In the gear case of a mower's tool drive, a pinion turns a second shaft at three quarters of its own speed. I need the wheel on that second shaft.

The pinion has 18 teeth, module 2.5, pressure angle 20 degrees, straight and hardened, 17 mm wide. The shafts are 52.5 mm apart. The second shaft offers a hexagon 22 mm across flats, milled as long as your wheel needs, with a stop at each end.

The pinion runs at 1,920 rpm. In normal work it carries 65 N·m; when the tool jams, the clutch lets through 150 N·m before it slips. The case holds gear oil. The stop at one end is a loose ring, held by a bearing's inner ring that is pressed onto the shaft. With the case open and that bearing ring pulled, the wheel should slip off the shaft by hand. One per machine, 300 a year.

The ratio and the 52.5 mm centres call for 24 teeth of module 2.5, so a 60 mm pitch circle and 65 mm outside. What remains is the width and the steel.

In a jam the tooth force is 150 N·m / 0.0225 m = 6.7 kN. At 16 mm width that puts about 490 MPa on the tooth root, and about 215 in normal work. Plain C45 would not last against a hardened pinion, so I use 16MnCr5, case-hardened. The 17 mm pinion covers the full width with a little to spare.

The bore is a hexagon of 22.25 mm, so it slides on by hand and needs no key. From its corners to the tooth roots 14 mm of steel remains. The blank is turned, the hexagon broached and the teeth hobbed, thinned by 0.15 mm for backlash, before hardening. I keep it a plain disc: at 65 mm a lightened web saves little.

The part in CadQuery (millimetres):

```python
"""Gear."""

import math
import cadquery as cq

SIDES = (-1, 1)  # left, right
LEAD_IN = 0.5
MODULE = 2.5
GEAR_TEETH = 24
GEAR_W = 16
BACKLASH = 0.15


def polar(start, length, angle):
    return (start[0] + length * math.cos(math.radians(angle)), start[1] + length * math.sin(math.radians(angle)))


GEAR_HEX = 22
HEX_PLAY = 0.25


def hexagon(flats, z0, z1):
    return cq.Workplane("XY", origin=(0, 0, z0)).polygon(6, 2 * flats / math.sqrt(3)).extrude(z1 - z0)


def flank(module, teeth, backlash):
    """(radius, half angle in degrees) up one involute flank."""
    pitch, pressure = module * teeth / 2, math.radians(20)
    base, root, tip = pitch * math.cos(pressure), pitch - 1.25 * module, pitch + module
    half = (module * math.pi / 2 - backlash) / (2 * pitch) + math.tan(pressure) - pressure
    low = max(base, root)
    radii = [root] * (root < base) + [low + (tip - low) * (k / 6) ** 1.5 for k in range(7)]
    rolls = [math.acos(min(base / r, 1)) for r in radii]
    return [(r, math.degrees(half - math.tan(a) + a)) for r, a in zip(radii, rolls)]


def tooth_gaps(teeth, z0, z1):
    """What the hob takes from a spur blank; a tooth stands on +x."""
    side = [(r, 180 / teeth - a) for r, a in flank(MODULE, teeth, BACKLASH)]
    left, right = ([polar((0, 0), r, way * a) for r, a in side] for way in SIDES)
    far = (side[-1][0] + 3, 0)
    gap = (
        cq.Workplane("XY", origin=(0, 0, z0))
        .moveTo(*left[0])
        .lineTo(*left[1])
        .spline(left[2:], includeCurrent=True)
        .lineTo(*far)
        .lineTo(*right[-1])
        .spline(right[-2:0:-1], includeCurrent=True)
        .lineTo(*right[0])
        .close()
        .extrude(z1 - z0)
    )
    return cq.Workplane("XY").newObject(
        [gap.rotate((0, 0, 0), (0, 0, 1), (k + 0.5) * 360 / teeth).val() for k in range(teeth)]
    )


def gear_blank(width):
    """A bored disc with a lead-in on each corner."""
    tip, bore = MODULE * (GEAR_TEETH + 2) / 2, (GEAR_HEX + HEX_PLAY) / 2
    return (
        cq.Workplane("XZ")
        .polyline([
            (tip - LEAD_IN, 0),
            (tip, LEAD_IN),
            (tip, width - LEAD_IN),
            (tip - LEAD_IN, width),
            (bore + LEAD_IN, width),
            (bore, width - LEAD_IN),
            (bore, LEAD_IN),
            (bore + LEAD_IN, 0),
        ])
        .close()
        .revolve(360, (0, 0, 0), (0, 1, 0))
    )


width = GEAR_W

result = (
    gear_blank(width)
    .cut(tooth_gaps(GEAR_TEETH, 0, width))
    .cut(hexagon(GEAR_HEX + HEX_PLAY, 0, width))
)
```
